Two of these pins plug a pair of leads into a laboratory supply at 150 V DC and up to 0.15 A. With 5,000 plugs a year, 10,000 pins are needed.

Take the front face of the plastic grip as datum.
- In front: a standard supply socket with a 4 mm bore, 19 mm deep.
- Round the pin: a bought contact spring, 10.2 mm long and 3.04 mm inside, bowed to 4.3 mm. It is sprung over the tip and must stay free to turn.
- Behind: the grip is moulded round the pin. The lead enters 12 mm back and has a 0.75 mm² stranded core, stripped for 3 mm and soldered.
- Pulling the plug out loads each pin with about 9 N, which must not draw it from the grip.

All features are round and lie on one axis, so the pin is turned from 5 mm brass bar. C360 cuts cleanly and solders well, and nickel plating keeps the contact surface sound.

The front is 3.9 mm in diameter and 19 mm long, to fill the socket's depth. Its 3 mm neck is 10.6 mm long and leaves the spring 0.4 mm of end play. A 1.5 mm radius on the tip leads into the socket.

The shank behind is 5 mm in diameter and 12 mm long. The step up from 3.9 mm gives the mould an edge to close against. A groove 2 mm wide and 0.5 mm deep fills with plastic and locks the pin against the pull. The rear end has a 1.6 mm bore, 3 mm deep, with room for the core and solder.

The model, in build123d:

```python
"""Plug pin."""

from build123d import *

UP = (Align.CENTER, Align.CENTER, Align.MIN)
PIN_D, PIN_L, TIP_L, TIP_R, NECK_D, NECK_L = 3.9, 19, 2.2, 1.5, 3, 10.6
SHANK_D, SHANK_L, KEY_DEPTH, KEY_W, KEY_BACK = 5, 12, 0.5, 2, 2  # the groove keys into the moulding
SOLDER_D, SOLDER_L = 1.6, 3


def pin_outline(tail):
    """Half section of a 4 mm plug pin, with `tail` behind its shoulder."""
    r, neck, top = PIN_D / 2, NECK_D / 2, PIN_L - TIP_L
    with BuildSketch() as half:
        Polygon((0, PIN_L), *tail, (r, 0), (r, top - NECK_L), (neck, top - NECK_L), (neck, top), (r, top), (r, PIN_L), align=None)
        fillet(half.vertices().group_by(Axis.Y)[-1].sort_by(Axis.X)[-1], TIP_R)
    return half.sketch


r, key = SHANK_D / 2, KEY_BACK - SHANK_L
with BuildPart() as pin:
    with BuildSketch(Plane.XZ):
        add(pin_outline([(0, -SHANK_L), (r, -SHANK_L), (r, 0)]))
        with Locations((r, key)):
            Rectangle(KEY_DEPTH, KEY_W, align=(Align.MAX, Align.MIN), mode=Mode.SUBTRACT)
    revolve()
    with Locations((0, 0, -SHANK_L)):
        Cylinder(SOLDER_D / 2, SOLDER_L, align=UP, mode=Mode.SUBTRACT)

result = pin.part
```
